- Four quadcopter arms are clamped between two plates 6 mm apart. This part stops any of them being driven inward when its tip is hit with up to 150 N along the arm.
- From the frame's centre, the rear right arm ends in a flat heel that runs from (16.4, 5.0) to (17.7, 3.4). The other three are its mirror images across both axes.
- Two 2.5 mm steel pins stand in the lower plate at (±15.5, 0) and can carry the part.
- The plates must grip the arms, not this part.
- Damp, grit and vibration. 500 pieces a year.

The four heels leave room for one bar with a head at each end. Each head has two slanted faces parallel to the heels, with 0.05 play, so the arms still slide in by hand but can't move far when struck.

I mill it from 7075-T6 flat bar, since it is too small to hold down as sheet, and anodise it. At 5 thick it stays 1 below the plates' gap, so the arms take all the clamping.

One pin hole is reamed to 2.48 and holds the part. The other is 2.6 and only keeps it from turning, so a small error in pin spacing doesn't jam it. Between the heads the bar narrows to 2, because the heels bear only on the heads.

CAD program (CadQuery, mm):

```python
"""Keystone."""

import math
import cadquery as cq

MOTOR_X, MOTOR_Y = 105, 82.5
ARM_ANGLE = math.atan2(MOTOR_Y, MOTOR_X)
KEY_T = 5
PRESS, SLIP = 0.02, 0.1  # on the diameter of a reamed hole
DOWEL_D = 2.5
DOWEL_X = 15.5
HEEL_U, HEEL_V, HEEL_PLAY = -117.5, (-9.7, -5.2), 0.05  # the root's end, which bears on the keystone
KEY_FACE_V, KEY_NECK = -6.6, [(11.5, 1), (13.6, 2.6)]
NECK_R = 2
SMALL_R = 0.9


def flipped(corners, sx=1, sy=1):
    return [(sx * x, sy * y) for x, y in corners]


def both_sides(half):
    return flipped(half, -1) + half[::-1]


def all_round(quarter):
    return both_sides(quarter + flipped(quarter, 1, -1)[::-1])


def on_frame(u, v):
    c, s = math.cos(ARM_ANGLE), math.sin(ARM_ANGLE)
    return (u * c - v * s + MOTOR_X, u * s + v * c + MOTOR_Y)


def keystone_outline():
    """A bar with a head at each end, whose two slanted faces meet the heels of a front and a rear arm."""
    corners = all_round(KEY_NECK + [on_frame(HEEL_U - HEEL_PLAY, v) for v in (KEY_FACE_V, HEEL_V[0])])
    neck = cq.selectors.BoxSelector((-15, -10, -1), (15, 10, 1))
    return (
        cq.Sketch()
        .polygon(corners + corners[:1])
        .vertices(neck)
        .fillet(NECK_R)
        .reset()
        .vertices(-neck)
        .fillet(SMALL_R)
        .reset()
    )


# one dowel holds it, the other keeps it from turning
result = (
    cq.Workplane("XY")
    .placeSketch(keystone_outline())
    .extrude(KEY_T)
    .faces(">Z")
    .workplane(origin=(0, 0, KEY_T))
    .pushPoints([(-DOWEL_X, 0)])
    .hole(DOWEL_D - PRESS)
    .pushPoints([(DOWEL_X, 0)])
    .hole(DOWEL_D + SLIP)
)
```
